A wheel of an off-road carrier turns on this fixed hollow axle, with its drive shaft inside. Datum is the outer face of the gearbox ring, outward positive. The ring is 149.9 mm across and 105.6 mm inside its teeth, with eight M8 bolts on a 130 mm circle. A 45 × 75 × 16 bearing of the gearbox sits at 1 to 17 mm. Two 50 × 80 × 20 tapered roller bearings lie at 44 to 64 and 122 to 142 mm; their inner rings must slide to be set. Behind them go a 3 mm washer and a 1.25 mm tab washer, with 6 mm tongues reaching in to 22.5 mm from the axis, and an M50 × 1.5 nut 11 mm wide. A 65 mm seal runs at 30 to 42 mm. The shaft's splined ends are 34.5 mm across. The wheel's plane is at 102 mm: 3.1 kN down, and 2.1 kN sideways at 330 mm radius. The gear oil must be filled, vented and drained here. Keep within 175 mm diameter. 120 a year.

The worst section is the 50 mm journal at the inner bearing. Bending there is 2.1 kN × 0.33 + 3.1 kN × 0.058 = about 0.87 kN m. With a 36 mm bore that makes about 100 MPa, which suits quenched and tempered 42CrMo4 with room for shocks. The bore lets the 34.5 mm splines pass. A crack could start in a sharp corner between journal and shoulder, so that corner has a 0.8 mm radius, which clears the bearing's own 1 mm corner.

It is turned from bar. The 158 mm flange has a 3 mm deep rim that centres on the gear ring, eight 9 mm bolt holes, and a 75.05 mm seat, in which the gearbox bearing is bonded. Outward follow the 65 mm seal land, a shoulder at 44 mm, and the journal. That is turned to 49.965 mm, so the bearings slide when the nut sets them.

A 6.2 mm keyway runs out at the threaded end and holds both washers' tongues, so creep of the bearing can't turn the nut. Two M8 × 1 ports enter the flange's rim between the bolts, one high and one low, and each meets a 6 mm hole to the gears.

CAD program (CadQuery, mm):

```python
"""Spindle. z points outward and y up; the datum, the outer face of the gearbox ring, is at z = 101."""

import math
import cadquery as cq


def sin(angle): return math.sin(math.radians(angle))


def cos(angle): return math.cos(math.radians(angle))


def tan(angle): return math.tan(math.radians(angle))


def circle_of(d, angles): return [(d / 2 * cos(a), d / 2 * sin(a)) for a in angles]


class Turned:
    def __init__(self, start, outside, inside):
        self.start, self.outside, self.inside = start, outside, inside


CLEAR = {3: 3.4, 4: 4.5, 5: 5.5, 6: 6.6, 8: 9, 10: 11, 12: 13.5, 16: 17.5}  # ISO 273 clearance holes
LEAD_IN = 0.5
BOND_GAP = 0.05
CONE_PLAY = 0.035  # the wheel bearings' cones slide on an f6 journal, so that the nut can set them
RING_Z = (16, 101)
RING_OD = 150
RING_CIRCLE = 130
RING_BOLTS = circle_of(RING_CIRCLE, range(0, 360, 45))
SPINDLE = Turned(RING_Z[1] - 3, [(158, 117), (88, 129), (65, 143), (58, 145), (50 - CONE_PLAY, 259)], [(RING_OD, RING_Z[1]), (75 + BOND_GAP, 118), (66, 119), (36, 259)])
JOURNAL_FILLET = 0.8  # at the shoulder, where bending is worst; it clears the bearing's own 1 mm corner
SPINDLE_KEYWAY = (6.2, 22, 238)
OIL_ANGLES, OIL_Z, OIL_DEPTH, OIL_THREAD, OIL_CIRCLE, OIL_HOLE = (112.5, 292.5), 109, 33, 9, 100, 6


def drill(z, spots, d, depth):
    """Holes downward from a height z."""
    return cq.Workplane("XY", origin=(0, 0, z)).pushPoints(spots).circle(d / 2).extrude(-depth)


def contour(piece, edge=LEAD_IN):
    """The (r, z) corners of a turned piece, along the outside and back through the bore. Outer corners are chamfered."""
    def steps(rows):
        return [(d / 2, z) for (d, end), start in zip(rows, [piece.start, *(z for _, z in rows)]) for z in (start, end)]
    ring = steps(piece.outside) + steps(piece.inside)[::-1]
    corners = []
    for a, b, c in zip([ring[-1], *ring], ring, [*ring[1:], ring[0]]):
        corner = cq.Vector(*b)
        before, after = corner - cq.Vector(*a), cq.Vector(*c) - corner
        if before.cross(after).z > 0 and min(before.Length, after.Length) > 2 * edge:
            corners += [(corner - before.normalized() * edge).toTuple()[:2], (corner + after.normalized() * edge).toTuple()[:2]]
        else:
            corners.append(b)
    return corners


def top(piece): return piece.outside[-1][1]


def oil_port(x, y):
    """The threaded port and its drilled way, inward from a point on the rim."""
    return (
        cq.Workplane(cq.Plane(origin=(x, y, OIL_Z), xDir=(0, 0, 1), normal=(-y, x, 0)))
        .polyline([(0, 1), (4, 1), (4, -OIL_THREAD), (3.5, -OIL_THREAD), (3.5, -OIL_DEPTH), (0, -OIL_DEPTH - 3.5 * tan(31))])
        .close()
        .revolve(360, (0, 0), (0, 1))
    )


def spindle_keyway():
    """Seen from above, with x along the spindle. It runs out at the end."""
    width, floor, start = SPINDLE_KEYWAY
    return (
        cq.Workplane("ZX")
        .workplane(offset=floor)
        .center(top(SPINDLE), 0)
        .slot2D(2 * (top(SPINDLE) - start), width)
        .extrude(width)
    )


def make_spindle():
    root_r, root_z = SPINDLE.outside[4][0] / 2, SPINDLE.outside[3][1]  # on the corner between journal and shoulder
    spindle = (
        cq.Workplane("XZ")
        .polyline(contour(SPINDLE))
        .close()
        .revolve(360, (0, 0), (0, 1))
        .edges("%CIRCLE")
        .filter(lambda e: abs(e.radius() - root_r) < 1e-3 and abs(e.Center().z - root_z) < 1e-3)
        .fillet(JOURNAL_FILLET)
    )
    spindle = spindle.cut(drill(SPINDLE.outside[0][1], RING_BOLTS, CLEAR[8], 16))
    for x, y in circle_of(SPINDLE.outside[0][0], OIL_ANGLES):
        spindle = spindle.cut(oil_port(x, y))
    spindle = spindle.cut(drill(OIL_Z, circle_of(OIL_CIRCLE, OIL_ANGLES), OIL_HOLE, OIL_Z - RING_Z[1]))
    return spindle.cut(spindle_keyway())


result = make_spindle()
```
